A 600 kg pane turns by hand on a spindle, and this part carries the spindle's bearings. Two plates, level when the pane is upright, join its rear face. On its front face run a 120 x 155 mm needle thrust bearing and a seal lip of 169 mm; a 30 x 47 mm needle bearing runs on the rear. A bush of 30 x 36 x 20 mm guides the spindle. An M30 x 1.5 index plunger sits 100 mm below the centre. A loose stop dog with a 20 mm shank travels on the same radius, 11.5° to each side of a point 22.5° right of the top, seen from the rear. Grease must get inside the large bearing. The overturning moment is about 1.5 kN m, outdoors. Build rate: 200 a year.

Everything lies on flat faces round one centre, so I start from a laser-cut S355 disc and machine only the running faces, the seats and the threads. The plunger's thread reaches 115 mm from the centre. A 250 mm disc leaves 10 mm of steel outside it, and inside it the seal lip just clears the thread.

The thickness is 21 mm: 20 for the bush, plus a 1 mm spot face of 56 mm on the rear that gives the small bearing a true seat. The centre bore is 36 mm.

An arc slot 20.4 mm wide lets the stop dog travel its 11.5° each way. A nipple thread 52 mm from the centre opens inside the large bearing's bore, so fresh grease pushes outward through the needles.

Welding the two plates on will warp the disc. The faces and the bush seat are therefore machined afterwards, with the seats cut in one holding so that they stay square. The plunger's thread comes last.

The part in CadQuery (millimetres):

```python
"""Swing disc."""

from math import asin, cos, degrees, radians, sin
import cadquery as cq

NIPPLE = 8
NIPPLE_THREAD = 8
GREASE_WAY = 6.8
MAIN_BUSH = 36
PLUNGER_THREAD = 30
DISC_D = 250
SWING_DISC = 21
TURN_INDEX = 100
SPOT_FACE = (56, 1)
TURN_NIPPLE = (-52, 0)
DOG_ANGLE = 112.5
DOG_SHANK = 20
DOG_HEAD = 28
TURN_STOP = (12, 20)
DOG_SWING = 2 * degrees(asin((DOG_HEAD + TURN_STOP[0]) / 4 / TURN_INDEX))


def polar(radius, angle, about=(0, 0)):
    return about[0] + radius * cos(radians(angle)), about[1] + radius * sin(radians(angle))


def arc_slot(radius, start, end, width, depth):
    """A round-ended slot along an arc about the origin."""
    middle = (start + end) / 2
    inner, outer = radius - width / 2, radius + width / 2
    return (
        cq.Workplane("XY")
        .moveTo(*polar(outer, start))
        .threePointArc(polar(outer, middle), polar(outer, end))
        .threePointArc(polar(width / 2, end + 90, polar(radius, end)), polar(inner, end))
        .threePointArc(polar(inner, middle), polar(inner, start))
        .threePointArc(polar(width / 2, start - 90, polar(radius, start)), polar(outer, start))
        .close()
        .extrude(depth)
    )


def make_swing_disc():
    """Tapped M30 x 1.5 for the rotation plunger, slotted for the stop dog, and spot-faced for the small needle bearing. A nipple feeds the large one.
    The rear face lies at z = 0 and z points to the pane; y is up, and x points left as seen from the rear."""
    disc = (
        cq.Workplane("XY")
        .circle(DISC_D / 2)
        .circle(MAIN_BUSH / 2)
        .moveTo(0, -TURN_INDEX)
        .circle(PLUNGER_THREAD / 2)
        .moveTo(*TURN_NIPPLE)
        .circle(GREASE_WAY / 2)
        .extrude(SWING_DISC)
    )
    dog_slot = arc_slot(TURN_INDEX, DOG_ANGLE - DOG_SWING, DOG_ANGLE + DOG_SWING, DOG_SHANK + 0.4, SWING_DISC)
    spot_face = cq.Workplane("XY").circle(SPOT_FACE[0] / 2).extrude(SPOT_FACE[1])
    nipple = cq.Workplane("XY").moveTo(*TURN_NIPPLE).circle(NIPPLE / 2).extrude(NIPPLE_THREAD)
    return disc.cut(dog_slot).cut(spot_face).cut(nipple)


result = make_swing_disc()
```
